On the 0.6 mm shaft of a tiny motor, which has a 0.1 mm deep flat and ends 1.0 mm above the motor's nose, a pinion has to drive the first wheel of a servo's gear train at a ratio of 3.8. The wheel has 38 teeth of module 0.12 with a 25° pressure angle, an addendum of 1.08 and a dedendum of 1.07 module, and a profile shifted inward by 0.35 module; it stands 2.88 mm away, between 0.10 and 0.75 above the nose, and a wheel of 2.37 mm radius turns above it, on the same axis, from 1.70. It turns at up to 36,000 rpm either way, with 0.10 mN m at most, lightly greased; 200,000 a year.

A ratio of 3.8 against 38 teeth means 10 teeth. They are shifted outward by 0.35 module, matching the wheel, which keeps the centres true and thickens the roots.

The tooth load is only 0.10 / 0.6 = 0.17 N, so acetal is ample. It also runs quietly at this speed and can be injection moulded complete.

The bore is 0.59 mm, a press of 0.01 mm. Only 0.2 mm of rim lies between bore and tooth root, so the press must stay light, and the flat carries the torque. The bore is blind, 0.9 mm deep, and the shaft bottoms in it, which sets the height.

The closed end takes the gate in its middle, so no weld line crosses the pressed rim. At 1.2 mm long, the pinion ends 0.4 mm below the wheel that passes over its edge. The upper tooth ends are chamfered to lead the wheel in, above the working face.

The part in FreeCAD (millimetres):

```python
"""Motor pinion. Its closed end takes the gate, so that no weld line crosses the pressed rim.
Its open end lies at z = 0, which is 0.1 above the motor's nose; the wheel stands toward -x."""

import math
import FreeCAD as App
import Part
from FreeCAD import Vector

MOTOR_CENTRES = 2.88
PRESSURE_ANGLE, BACKLASH = 25, 0.015
PINION_ADDENDUM, WHEEL_ADDENDUM, TIP_CLEARANCE, ROOT_ROUND = 0.92, 1.08, 0.15, 0.35  # in modules


class Mesh:
    def __init__(self, centres, pinion, wheel, shift):  # the pinion is shifted out and the wheel in by as much, so the centres are true
        self.centres, self.pinion, self.wheel, self.shift = centres, pinion, wheel, shift


FIRST_MESH = Mesh(MOTOR_CENTRES, 10, 38, 0.35)  # module 0.12
MOTOR_PINION_T, MOTOR_PINION_BORE_H = 1.2, 0.9
PINION_PRESS = 0.01
FLAT_DEPTH = 0.1  # on the motor's shaft
TOOTH_LEAD_IN = 0.12
MOTOR_SHAFT_D = 0.6
WAYS = (-1, 0, 1)


def polar(radius, degrees):
    return Vector(radius * math.cos(math.radians(degrees)), radius * math.sin(math.radians(degrees)), 0)


def gear_outline(module, teeth, shift, addendum, dedendum, first_tooth):
    """Involute spur teeth, one of them centred on the angle first_tooth; each gear gives half of the backlash."""
    alpha = math.radians(PRESSURE_ANGLE)
    pitch = module * teeth / 2
    base, tip, root = pitch * math.cos(alpha), pitch + module * (addendum + shift), pitch - module * (dedendum - shift)
    thickness = module * (math.pi / 2 + 2 * shift * math.tan(alpha)) - BACKLASH / 2
    foot = max(base, root + module * ROOT_ROUND)

    def half_angle(radius):
        roll = math.acos(min(base / radius, 1))
        return math.degrees(thickness / (2 * pitch) + math.tan(alpha) - alpha - math.tan(roll) + roll)

    flank = (foot, (foot + tip) / 2, tip)
    arcs = []
    for k in range(teeth):
        middle, step = first_tooth + k * 360 / teeth, 360 / teeth
        arcs.append([polar(r, middle - half_angle(r)) for r in flank])
        arcs.append([polar(tip, middle + side * half_angle(tip)) for side in WAYS])
        arcs.append([polar(r, middle + half_angle(r)) for r in reversed(flank)])
        arcs.append([polar(foot, middle + half_angle(foot)), polar(root, middle + step / 2), polar(foot, middle + step - half_angle(foot))])
    return Part.Face(Part.Wire([Part.Arc(*points).toShape() for points in arcs]))


def module_of(mesh):
    return 2 * mesh.centres / (mesh.pinion + mesh.wheel)


def pinion_blank(mesh, toward, height):
    """The pinion of a mesh, with a tooth toward its wheel; the teeth's upper ends are chamfered to lead the wheel in."""
    outline = gear_outline(module_of(mesh), mesh.pinion, mesh.shift, PINION_ADDENDUM, WHEEL_ADDENDUM + TIP_CLEARANCE, toward)
    tip = module_of(mesh) * (mesh.pinion / 2 + PINION_ADDENDUM + mesh.shift)
    top_radius = tip - TOOTH_LEAD_IN
    lead_in = Part.makeCone(top_radius + height, top_radius, height)
    lead_in.rotate(Vector(0, 0, 0), Vector(0, 0, 1), toward + 180 / mesh.pinion)  # the cone's seam falls between two teeth
    return outline.extrude(Vector(0, 0, height)).common(lead_in)


def keyed_section(d):
    """A round with one flat toward -x."""
    x = FLAT_DEPTH - d / 2
    y = math.sqrt((d / 2) ** 2 - x ** 2)
    low, high = Vector(x, -y, 0), Vector(x, y, 0)
    round_side = Part.Arc(low, Vector(d / 2, 0, 0), high).toShape()
    flat = Part.LineSegment(high, low).toShape()
    return Part.Face(Part.Wire([round_side, flat]))


pinion = pinion_blank(FIRST_MESH, 180, MOTOR_PINION_T)
bore = keyed_section(MOTOR_SHAFT_D - PINION_PRESS).extrude(Vector(0, 0, MOTOR_PINION_BORE_H))

result = pinion.cut(bore)
Part.show(result)
```
